The needle holder of a probe stand has to sit beside the link that carries it, back on the arm's centreline. This bar spans that offset. Measure from the link's front face, at the side edge nearest the centreline.

- Link face: 7 mm wide and 9.5 mm high. A groove 5.5 mm high and 1.7 mm deep runs across it, with an M3 thread in its middle, 3.5 mm from the edge.
- Holder axis: 14 mm from the edge, on the other side from the link and square to the face.
- Holder: 6.35 mm shank behind a 9.2 mm shoulder. Its washer and nut leave 7.0 mm to clamp. It must roll when eased and stay by friction when tight.
- Weight carried: about 0.15 N.
- The holder is connected to the signal's screen and must be insulated from the link's screws.
- 300 a year, room air.

The holder's clamping length gives the thickness: 7 mm, so shoulder and nut grip the bar with the nut fully on its thread. Nylon insulates and is stiff enough for 0.15 N. The bar is milled from cast PA6 plate.

It is 26.5 mm long and 9.5 mm high, flush with the link and just taller than the holder's shoulder, which therefore seats fully. The holder's hole is 6.5 mm, 0.15 mm over the shank, so the holder can roll. It leaves 1.5 mm of wall above and below and 2.2 mm at the end.

A tongue 5.54 mm high pushes into the link's 5.5 mm groove and stops the bar turning. It is 1.5 mm long, short of the groove's floor, so the faces seat. One M3 screw through a 3.4 mm hole then holds the bar. It lies 17.5 mm from the holder's axis, with solid nylon between.

The part in build123d (millimetres):

```python
"""Cross bar."""

from build123d import *

CLEAR = {2: 2.4, 2.5: 2.9, 3: 3.4, 3.5: 3.7, 5: 5.5}
UPRIGHT_Y = 7
LINK_T = 7
LINK_H = 9.5
TONGUE_W = 5.54
TONGUE_H = 1.5
BAR_L, HOLDER_Y, HOLDER_HOLE = 26.5, -UPRIGHT_Y - LINK_T, 6.5
TOP_ON_Z = (Align.CENTER, Align.CENTER, Align.MAX)


def facing(way, *points):
    """Hole mouths on a face that looks this way."""
    return [Plane(point, z_dir=way).location for point in points]


BAR_SCREW_HOLE = facing((-1, 0, 0), (-LINK_T, LINK_T / 2, 0))
BAR_EYE = facing((-1, 0, 0), (-LINK_T, HOLDER_Y, 0))


def drill(holes, d, depth):
    with Locations(holes):
        Cylinder(d / 2, depth, align=TOP_ON_Z, mode=Mode.SUBTRACT)


with BuildPart() as bar:
    with Locations((0, LINK_T)):
        Box(LINK_T, BAR_L, LINK_H, align=(Align.MAX, Align.MAX, Align.CENTER))
    Box(TONGUE_H, LINK_T, TONGUE_W, align=(Align.MIN, Align.MIN, Align.CENTER))
    drill(BAR_SCREW_HOLE, CLEAR[3], LINK_T + TONGUE_H)
    drill(BAR_EYE, HOLDER_HOLE, LINK_T)

result = bar.part
```
